Under the deck of a survey rover, a belt pulley turns the spindle of the sensor head. One piece must join pulley and spindle and carry the parts that mark home and limit the turn. Heights count from the lower bearing's underside, z = 0; angles from +x.

- Spindle: 24.98 mm, with a flat 0.5 mm deep at 0°, 7 mm long and centred at z = -8.1.
- Bearing: its inner ring's face reaches 33.6 mm diameter; its outer ring stands still.
- Pulley: top face at z = -11.5, 10 mm thick, with three countersunk M3 holes on a 40 mm circle, at 90°, 210° and 330°. A nut below it clamps the stack against the bearing's inner ring.
- A loose stop ring, 33.6 mm bore, 46 mm outside and 3 mm thick, turns round the piece below a fixed housing at z = -0.5. A 3 mm pin at 180°, radius 20, drives it.
- A 4 x 2 mm magnet faces outward at 270°, z = -8.1. A fixed part stands 24 mm from the axis there.
- Torque 1.5 N m. 20 a year.

Everything sits round one bore, so the collar is turned from 6061 bar, with the cross holes made in a jig.

It has two diameters. The upper neck is 33 mm, so it presses on the bearing's inner ring only, and the stop ring floats on it with 0.3 mm all round. Below, a 46 mm flange carries the stop ring and leaves 1 mm to the fixed part outside. The flange is 6.8 mm thick, so an M3 x 16 screw through the pulley finds 6 mm of thread. Its top at z = -4.7 leaves the 3 mm ring 1.2 mm of play under the housing.

An M3 set screw at 0° bears on the spindle's flat and fixes the angle. The nut's clamping is only a bearing preload, so the screw's grip must hold most of the 1.5 N m, or 125 N at a radius of 12 mm.

The stop pin's hole goes right through the flange. The magnet's pocket is 2.2 mm deep, so the magnet sits below the rim and cannot touch the fixed part.

The part in build123d (millimetres):

```python
"""Spindle collar. z = 0 is the deck's top here; the lower bearing's underside, from which the brief counts, lies at z = -26.5. Carries the spindle pulley, the home magnet and the stop ring; its set screw bears on the spindle's flat."""

import math
from build123d import *

LEAD_IN = 0.5
PRESS_FIT = 0.02  # taken off a seat that is pressed into; half of it for small pins and bearings
PAN_BEARING_Z = (-26.5, -5)
SPINDLE_SHOULDER_D = 33
SPINDLE_SEAT_D = 25  # under the pulley; it ends in M25 x 1.5
PULLEY_Z = (-48, -38, -31.2)  # spindle pulley from and to, top of the collar's flange
PULLEY_HUB_D = 46
PULLEY_SCREWS = (20, 3, 90)  # radius, count, angle of the first
PULLEY_SCREW_Z = -34.6
PULLEY_PIN_R = 20
RING_PIN = (3, 10)
RING_PIN_SEAT = RING_PIN[0] - PRESS_FIT / 2
MAGNET_HOLE = (4.1, 2.2)
ABOVE = (Align.CENTER, Align.CENTER, Align.MIN)
BELOW = (Align.CENTER, Align.CENTER, Align.MAX)
UP = (0, 0, 1)
FORWARD = (0, -1, 0)


def sin(angle):
    return math.sin(math.radians(angle))


def cos(angle):
    return math.cos(math.radians(angle))


def circle_of(radius, count, start=0):
    return [(radius * cos(start + 360 * k / count), radius * sin(start + 360 * k / count)) for k in range(count)]


def facing(point, way):
    """A place on a face; its z points out of the work."""
    return Location(Plane(point, z_dir=way))


def on(points, z, way=UP):
    return [facing((x, y, z), way) for x, y in points]


def hole(d, depth):
    Cylinder(d / 2, depth, align=BELOW, mode=Mode.SUBTRACT)


def lead_in(d, size=LEAD_IN):
    Cone(d / 2, d / 2 + size, size, align=BELOW, mode=Mode.SUBTRACT)


def seat(d, depth):
    hole(d, depth)
    lead_in(d)


def rod(d, z0, z1, mode=Mode.ADD):
    with Locations((0, 0, min(z0, z1))):
        Cylinder(d / 2, abs(z1 - z0), align=ABOVE, mode=mode)


_, low, flange = PULLEY_Z
with BuildPart() as collar:
    rod(PULLEY_HUB_D, low, flange)
    rod(SPINDLE_SHOULDER_D, flange, PAN_BEARING_Z[0])
    with Locations((0, 0, PAN_BEARING_Z[0])):
        seat(SPINDLE_SEAT_D, PAN_BEARING_Z[0] - low)
    with Locations(*on(circle_of(*PULLEY_SCREWS), flange)):
        hole(3, flange - low)
    with Locations(facing((PULLEY_HUB_D / 2, 0, PULLEY_SCREW_Z), (1, 0, 0))):
        hole(3, PULLEY_HUB_D / 2)
    with Locations(facing((0, -PULLEY_HUB_D / 2, PULLEY_SCREW_Z), FORWARD)):
        hole(*MAGNET_HOLE)  # the home magnet
    with Locations((-PULLEY_PIN_R, 0, flange)):
        seat(RING_PIN_SEAT, flange - low)  # the pin that carries the stop ring round

result = collar.part
```
